This is the hidden, load-bearing floor of a rolling TV stand, and 3,000 are needed a year for indoor use. Positions are from its centre. Five castors screw in from below on a 468 mm circle: one straight behind, one 45 degrees to each side of that, and one 48 degrees to each side of the front. Each has an M8 stem, 10 mm long, over a 2 mm washer. A column foot stands on top, 140 mm behind the centre, held by four M8 screws from below on a 32 mm circle, at 45 degrees to the front. A ballast hangs from three M8 screws, 140 mm to the front, left and right. A thin cover, 498.4 mm inside with a 2 mm inside corner radius, lies 1 mm above the top face, and no stem may touch it. On a bad floor the rear castor may push up with 520 N.

The stems decide the thickness. With 2 mm of washer, a 10 mm stem has 8 mm left, so an 8 mm plate uses all of it as thread and the stem ends level with the top, 1 mm under the cover.

Mild steel S235 is strong enough: 520 N at 94 mm from the column's axis, carried by a strip only 100 mm wide, gives about 50 MPa. It also puts 12 kg low down, which a stand wants.

The diameter is 494 mm, so the edge stays just inside the point where the cover's corner starts to curve, and 9 mm of metal remains outside each castor hole. The castor and ballast holes are tapped M8; the four foot holes are 9 mm clearance, because those screws pull on the column. The disc is laser cut, drilled and tapped in a jig, and powder coated with the threads masked.

CAD program (FreeCAD, mm):

```python
"""Weight plate."""

from math import cos, radians, sin
import FreeCAD as App
import Part
from FreeCAD import Vector

PLATE_T = 8
PLATE_D = 494  # clears the skin's inside corner
CASTOR_CIRCLE = 468
FRONT_CASTOR_ANGLE = 48  # to each side of the front
REAR_CASTOR_ANGLE = 45  # one castor stands behind the column, and one to each side of it
BALLAST_SCREW_CIRCLE, BALLAST_SCREW_COUNT = 280, 3
COLUMN_Y = 140
FOOT_CIRCLE = 32
FOOT_COUNT = 4
FOOT_START = 45
SCREW_THREAD = 8
SCREW_CLEAR_D = 9
STEM_THREAD = 8


def on_circle(diameter, angles, y=0):
    """Points on a circle about (0, y)."""
    return [Vector(diameter / 2 * cos(radians(a)), y + diameter / 2 * sin(radians(a)), 0) for a in angles]


def holes(diameter, points):
    """Cylinders that cut holes through the plate."""
    return [Part.makeCylinder(diameter / 2, PLATE_T + 2, p - Vector(0, 0, 1)) for p in points]


FRONT, REAR = -90, 90
FRONT_CASTORS = on_circle(CASTOR_CIRCLE, (FRONT - FRONT_CASTOR_ANGLE, FRONT + FRONT_CASTOR_ANGLE))
CASTOR_HOLES = on_circle(CASTOR_CIRCLE, (REAR - REAR_CASTOR_ANGLE, REAR, REAR + REAR_CASTOR_ANGLE)) + FRONT_CASTORS
BALLAST_HOLES = on_circle(BALLAST_SCREW_CIRCLE, [-180 * k / (BALLAST_SCREW_COUNT - 1) for k in range(BALLAST_SCREW_COUNT)])
FOOT_ANGLES = [FOOT_START + 360 * k / FOOT_COUNT for k in range(FOOT_COUNT)]
FOOT_HOLES = on_circle(FOOT_CIRCLE, FOOT_ANGLES, COLUMN_Y)

plate = Part.makeCylinder(PLATE_D / 2, PLATE_T)
plate = plate.cut(
    holes(STEM_THREAD, CASTOR_HOLES)  # M8 for the castor stems
    + holes(SCREW_THREAD, BALLAST_HOLES)  # M8 for the ballast screws
    + holes(SCREW_CLEAR_D, FOOT_HOLES)
)

result = plate
Part.show(result)
```
